The rear legs of our standing robot are painted steel tubes that shoes and wheelchair footplates will scuff. Each needs a coloured strip along its top, which also hides a 13 mm hole.

Measure from the deck's rear edge, along x. The tube is 55 mm wide with 4.5 mm corner radii. Its top is level for about 5 mm, bends up at 57° over a hollow radius of 32.5 mm, and climbs 98 mm in all. It then bends back to level over a crown radius of 57.5 mm and ends at x = 180. The hole is at x = 163, on the middle. The deck's top stands 6 mm above the tube's.

It carries no load, but is wiped with disinfectant daily. We need 2,000 a year.

A strip that only covers and protects can be thin, but it must follow two opposite bends without springing off. I use 2 mm ABS, laser cut flat, then heated and draped over a form of the leg. It takes the curve before it is glued, so the adhesive has no spring force to hold. A mould for such a plain strip would buy nothing.

The width is 49 mm, which leaves 3 mm of tube showing on each side and keeps the edges just over the start of the corner radii. The strip starts 1 mm behind the deck and lies 4 mm lower than its top, so the deck's edge shields its end. It stops 2 mm short of the tube's end and runs unbroken over the hole.

The model, in build123d:

```python
"""Leg trim. The brown strip on top of each rear leg. The origin lies 207 ahead of the deck's rear edge, on the tube's middle and 12.5 under the top of its level front part."""

import math
from build123d import *

def block(x0, x1, y0, y1, z0, z1):
    return Solid.make_box(x1 - x0, y1 - y0, z1 - z0, Plane((x0, y0, z0)))


RAIL_H = 25
RAIL_FRONT, RAIL_FOOT, RAIL_END = 255, 491, 642
LEG_RISE, LEG_ANGLE = 98, 57
LEG_BEND = 45  # the least that this tube bears
LEG_KNEE = RAIL_FOOT + LEG_RISE / math.tan(math.radians(LEG_ANGLE))
SPLAY = 25
SPLAY_BEND = 165
SPLAY_REACH = SPLAY_BEND * math.tan(math.radians(SPLAY / 2))
DECK_X = (180, 462, 490)


def rail_path():
    """A rail's middle line behind its front bend; the origin is that bend's corner."""
    with BuildLine(Plane.XZ, mode=Mode.PRIVATE) as path:
        Polyline((SPLAY_REACH, 0), (RAIL_FOOT - RAIL_FRONT, 0), (LEG_KNEE - RAIL_FRONT, LEG_RISE), (RAIL_END - RAIL_FRONT, LEG_RISE))
    corners = path.wire().vertices().sort_by(Axis.X)
    return path.wire().fillet_2d(LEG_BEND, corners[1:3])


TRIM_T, TRIM_W, TRIM_FROM = 2, 49, DECK_X[1] + 1

with BuildPart() as trim:
    with BuildSketch(Plane.YZ.offset(SPLAY_REACH)):
        with Locations((0, (RAIL_H + TRIM_T) / 2 + 0.1)):
            Rectangle(TRIM_W, TRIM_T)
    sweep(path=rail_path())
    add(block(TRIM_FROM - RAIL_FRONT, RAIL_END - RAIL_FRONT - 2, -50, 50, 0, 200), mode=Mode.INTERSECT)

result = trim.part
```
